Two steel beams of a robot floor track run side by side, their inner faces 700 mm apart and flat over 56 mm of height. This piece ties them together and carries the joint between two 5 mm walkway plates, whose 2 mm gap runs along its middle. Measured from its centre, each plate is held by M8 bolts 252 mm to the left and right and 22 mm back from the joint; nobody can reach underneath to hold a nut. A person may put 1.2 kN anywhere on it, and the finished bed is heated to 600 °C to relieve stress before painting. We need 900 a year.

A closed tube suits a short beam that also needs a flat top, so I saw 80 x 40 x 8 mm S235 tube to 700 mm and weld it between the beams. The 40 mm height fits the beams' 56 mm flat.

The bolt lines lie 44 mm apart and fall on the 56 mm flat of the tube's top. The 8 mm wall takes an M8 thread as deep as its diameter, so no nuts are needed.

With 1.2 kN at mid-span the moment is 1.2 x 0.7 / 4 = 0.21 kN m, or about 13 MPa. The wall is there for the threads and the welds, not for this load.

A 6 mm hole in the middle of the underside vents the tube during welding and in the furnace.

CAD program (build123d, mm):

```python
"""Cross member."""

from build123d import *

SIDES = (-1, 1)  # left and right, or near and far
BED_W = 1000
FLANGE_W = 150
BEAM_IN = BED_W / 2 - FLANGE_W
MEMBER_W, MEMBER_H, MEMBER_WALL, MEMBER_R = 80, 40, 8, 12  # EN 10210 tube
VENT_D = 6
TREAD_SCREW_X, TREAD_SCREW_IN = 252, 22
CROSS_MEMBER_HOLES = [(i * TREAD_SCREW_X, j * TREAD_SCREW_IN) for i in SIDES for j in SIDES]
HIGH = (Align.CENTER, Align.CENTER, Align.MAX)


def holes(points, d, depth, plane):
    """Holes that start on the plane and run against its normal."""
    with Locations(plane), Locations(*points):
        Cylinder(d / 2, depth, align=HIGH, mode=Mode.SUBTRACT)


def level(z):
    return Plane.XY.offset(z)


def tube_section(w, h, wall, r):
    with BuildSketch() as section:
        RectangleRounded(w, h, r)
        RectangleRounded(w - 2 * wall, h - 2 * wall, r - wall, mode=Mode.SUBTRACT)
    return section.sketch


screws = CROSS_MEMBER_HOLES

with BuildPart() as member:
    extrude(Plane.YZ * tube_section(MEMBER_W, MEMBER_H, MEMBER_WALL, MEMBER_R), BEAM_IN, both=True)
    holes([(0, 0)], VENT_D, MEMBER_WALL, level(MEMBER_WALL - MEMBER_H / 2))
    if screws:
        holes(screws, 8, MEMBER_WALL, level(MEMBER_H / 2))

result = member.part
```
